All leads of a palletizing robot enter through this plate, which closes a cast box at the back of its base against fertilizer dust. Seen from behind, with the centre of the box's 352 × 150 mm opening as datum, the box has M6 threads at x = 0 and ±184, y = 0 and ±81 (none in the centre), and a 5 mm foam gasket lies between. Two connector housings sit at x = -135 and -65, each needing a 35 × 86 mm opening and four M4 screws on 32 × 103 mm; M16 fittings for air and signals sit at x = 20 and 95, y = -42. A 130 × 76 mm battery board hangs behind on M3 spacers at 120 × 66 mm, centred on (72, 33), and its cells must be changed from outside, through an opening that gets a cover of its own. We need 300 a year.

Everything here is a hole in a flat sheet, so the plate is laser-cut from S235, 394 × 182 mm, and painted against the dust. It is 4 mm thick for two reasons: the M4 screws of the connectors and the battery cover get nearly six turns of thread without loose nuts inside the box, and the plate has to press the foam evenly between screws up to 184 mm apart. Eight 6.6 mm holes take those screws.

The battery opening is 108 × 44 mm with 3 mm corners. It lies inside the board's four 3.4 mm screw holes, so the cells can be changed while the board stays on its spacers. Two M4 threads 128 mm apart hold its cover. The round fittings get 16.3 mm holes. The edges are broken on the mill, since hands and leads pass them.

The model, in OpenSCAD:

```openscad
// Connector plate.

$fn = 96;

CLEAR_3 = 3.4;
CLEAR_6 = 6.6;
BASE_RELIEF = 10;
BOX_HALF = 198;
BOX_TOP = 198;
PANEL_THICK = 4;
PANEL_SCREW = [184, 81];
SOCKET_Y = [135, 65];  // size 16 B bulkhead housings
SOCKET_CUT = [35, 86];
SOCKET_SCREW = [32, 103];
HATCH_AT = [72, 34];
HATCH_CUT = [108, 44];
HATCH_SCREW = 64;
INLET_Y = [-20, -95];  // air, and the gripper's signals
INLET_Z = -42;
INLET_D = 16.3;
BOARD_HOLES = [120, 66];
THREAD = 4;


module grid_of(size) {
    for (i = [-1, 1], j = [-1, 1])
        translate([i * size[0] / 2, j * size[1] / 2]) children();
}

module centred(size, r) {
    offset(r = r) square([size[0] - 2 * r, size[1] - 2 * r], center = true);
}

module panel_screws() {
    for (i = [-1, 0, 1], j = [-1, 0, 1])
        if (i != 0 || j != 0)
            translate([i * PANEL_SCREW[0], j * PANEL_SCREW[1]]) circle(d = CLEAR_6);
}

module sockets() {
    for (y = SOCKET_Y)
        translate([-y, 0]) {
            centred(SOCKET_CUT, 3);
            grid_of(SOCKET_SCREW) circle(d = THREAD);
        }
}

module hatch() {
    translate(HATCH_AT) {
        centred(HATCH_CUT, 3);
        for (side = [-1, 1])
            translate([side * HATCH_SCREW, 0]) circle(d = THREAD);
    }
}

module board_screws() {
    translate([HATCH_AT[0], HATCH_AT[1] - 1])
        grid_of(BOARD_HOLES) circle(d = CLEAR_3);
}

module inlets() {
    for (y = INLET_Y)
        translate([-y, INLET_Z]) circle(d = INLET_D);
}

linear_extrude(height = PANEL_THICK)
    difference() {
        centred([2 * BOX_HALF - 2, BOX_TOP - BASE_RELIEF - 6], 5);
        panel_screws();
        sockets();
        hatch();
        board_screws();
        inlets();
    }
```
